A gas spring holds up each side of an instrument's hood. Its lower eye needs a standoff from the side wall, and that is your part.

The wall is 9.5 mm aluminium plate with an M6 thread right through it. The eye is 16 mm across and 10 mm wide, and its near face must sit 23.8 mm from the wall. It turns on an 8 mm shoulder screw whose M6 thread is 11 mm long. With the hood shut, the lower edge of its side frame passes 10 mm above the axis, between wall and eye.

The spring pushes with up to 200 N, always across the axis, and its direction swings through nearly 80 degrees as the hood opens. That happens a few dozen times a day, in a room with salt and dye splashes. Yearly need: 200.

The spring bends the joint at the wall: 200 N x 28.8 mm to the eye's middle = 5.8 N·m. An M6 stud shouldn't carry that alone, so a broad shoulder has to stay pressed to the wall.

I turn the boss from 303 stainless bar, which machines well and stands the splashes, in two chuckings. The body is 16 mm in diameter, like the eye, and passes 2 mm below the hood's edge. For the shoulder not to gape, the stud must hold about 2.6 kN: 5,760 N·mm over 2.2 mm for a ring of 15 mm outside and 6 inside. In the 4.6 mm relief behind the thread that is 160 MPa, so it is tightened with care and thread locker. That takes about 3.6 N·m (2.6 kN x 1.4 mm, at a friction of 0.15), and a plain round body would give a spanner no hold. So the boss has two milled flats, 14 mm across and 8 mm long, from 10 to 18 mm off the wall. They leave the shoulder whole, and 4 mm of steel beside the tapped hole.

The stud is 9 mm long and stays within the plate. The relief, 2 mm long, lets the shoulder seat fully. The other end is tapped M6, 13 mm deep, for the 11 mm screw, and 6 mm of solid steel remains between the two.

The part in FreeCAD (millimetres):

```python
"""Strut boss. Stands on the side wall and takes the gas spring's lower pivot."""

import FreeCAD as App
import Part
from FreeCAD import Vector

T_ALU = 3.04
T_CARRIAGE = 12.7
OPEN_X0 = 210
PARTITION_X1 = OPEN_X0 - T_ALU
HOOD_X = (215, 1245)
STRUT_EYE = 10
STRUT_X = HOOD_X[0] + T_ALU + T_CARRIAGE + STRUT_EYE / 2
BOSS_D, BOSS_STUD, BOSS_TAP = 16, 9, 13
BOSS_FLATS, BOSS_FLATS_Z = 14, (10, 18)  # across the flats, and their ends from the wall
PITCH = {3: 0.5, 4: 0.7, 5: 0.8, 6: 1, 8: 1.25, 12: 1.75}


def turned(*profile):
    """A solid of revolution about z from (radius, z) points."""
    points = [Vector(r, 0, z) for r, z in profile]
    face = Part.Face(Part.makePolygon(points + points[:1]))
    return face.revolve(Vector(0, 0, 0), Vector(0, 0, 1), 360)


def tap_shape(d, depth):
    """A blind tapped hole: thread to depth, the core three pitches further, the drill's point."""
    core, floor = (d - PITCH[d]) / 2, depth + 3 * PITCH[d]
    return turned((0, 0), (d / 2, 0), (d / 2, -depth), (core, -depth), (core, -floor), (0, -floor - 0.6 * core))


BOSS_L = STRUT_X - STRUT_EYE / 2 - PARTITION_X1

r, tip = BOSS_D / 2, -BOSS_STUD
part = turned((0, tip), (2.4, tip), (3, tip + 0.6), (3, -2), (2.3, -2), (2.3, 0), (r - 0.5, 0), (r, 0.5), (r, BOSS_L - 0.5), (r - 0.5, BOSS_L), (0, BOSS_L))

# flats for the spanner
flat_w = 2 * BOSS_D - BOSS_FLATS
flat_h = BOSS_FLATS_Z[1] - BOSS_FLATS_Z[0]
for x in (-BOSS_FLATS / 2 - flat_w, BOSS_FLATS / 2):
    part = part.cut(Part.makeBox(flat_w, BOSS_D, flat_h, Vector(x, -BOSS_D / 2, BOSS_FLATS_Z[0])))

part = part.cut(tap_shape(6, BOSS_TAP).translated(Vector(0, 0, BOSS_L)))

result = part.removeSplitter()
Part.show(result)
```
